The elbow end of a boom's box is open between the fork's prongs, and rain and stone dust must not get in. Needed 30 times a year, this wall closes it 350 mm from the elbow pin. There the top and bottom plates lie 193.9 mm apart, and each diverges by 3.7° going inward. The side members' inner faces are 261.4 mm apart and parallel. The top and bottom plates end 330 mm from the pin, so a welder can reach this wall only from that side. The box has its vent elsewhere.

The wall must seal all round, so it is a plain rectangle with whole corners. Cropped corners, which would let a weld pass, would also let water in, and no hole is needed with the vent elsewhere.

I cut it from 7.94 mm S355. Besides sealing, it ties top, bottom and both prongs together near the fork's mouth, and that thickness takes a continuous fillet without burning through. It is 193.7 mm high, a root gap of about 0.2 mm in all at its outer face, and 261.4 mm wide.

The plates diverge inward, so the back edge stands about 1 mm free in height. That does no harm: the weld goes on the outer face, where the fit is close, and the wall sits 20 mm inside the mouth, within easy reach of the torch.

The model, in CadQuery:

```python
"""Fork baffle, drawn lying flat about its middle: its height runs along x and its width along y.

z = 0 is the outer face, 350 mm from the elbow pin, and z runs into the box.
"""

import math
import cadquery as cq

T8 = 7.94
T16 = 15.88
T25 = 25.4
FIT_UP = 0.15  # root gap of a welded fit
SNIPE = 15  # corner cut that clears a weld and vents a closed box
BOOM_CHORD = 4360
BOOM_END_R = 74
BOOM_HALF = 140
CROWN_OUT = (2205, 1665)
THROAT = (1985, 1215)
FORK_STEP = 32
FORK_IN = BOOM_HALF + FORK_STEP - T16
FORK_BAFFLE = 350
VENT_D = 12


def step(p, length, way, left=0):
    c, s = math.cos(math.radians(way)), math.sin(math.radians(way))
    return (p[0] + length * c - left * s, p[1] + length * s + left * c)


def heading(p, q):
    return math.degrees(math.atan2(q[1] - p[1], q[0] - p[0]))


def tangent(a, b):
    """The straight from corner (x, y) or circle (x, y, r) a to b: its two ends and its heading."""
    ra, rb = (n[2] if len(n) == 3 else 0 for n in (a, b))
    way = heading(a, b) + math.degrees(math.asin((ra - rb) / math.dist(a[:2], b[:2])))
    return step(a, 0, way, -ra), step(b, 0, way, -rb), way


TIP_END = (BOOM_CHORD, 0, BOOM_END_R)  # an outline passes anticlockwise round this circle
OUT_BOTTOM = tangent(THROAT, TIP_END)
OUT_TOP = tangent(TIP_END, CROWN_OUT)
OUT_TAPER = (OUT_BOTTOM[2] + 180 - OUT_TOP[2]) / 2


def half_depth(along, taper):
    return BOOM_END_R / math.cos(math.radians(taper)) + along * math.tan(math.radians(taper))


height = 2 * half_depth(FORK_BAFFLE, OUT_TAPER)
width = 2 * (FORK_IN - T25)
end = True
vent = False

part = cq.Workplane("XY").rect(round(height - FIT_UP, 1), width).extrude(T8)
if not end:
    part = part.edges("|Z").chamfer(SNIPE)
if vent:
    part = part.faces(">Z").workplane(origin=(0, 0, T8)).hole(VENT_D)

result = part
```
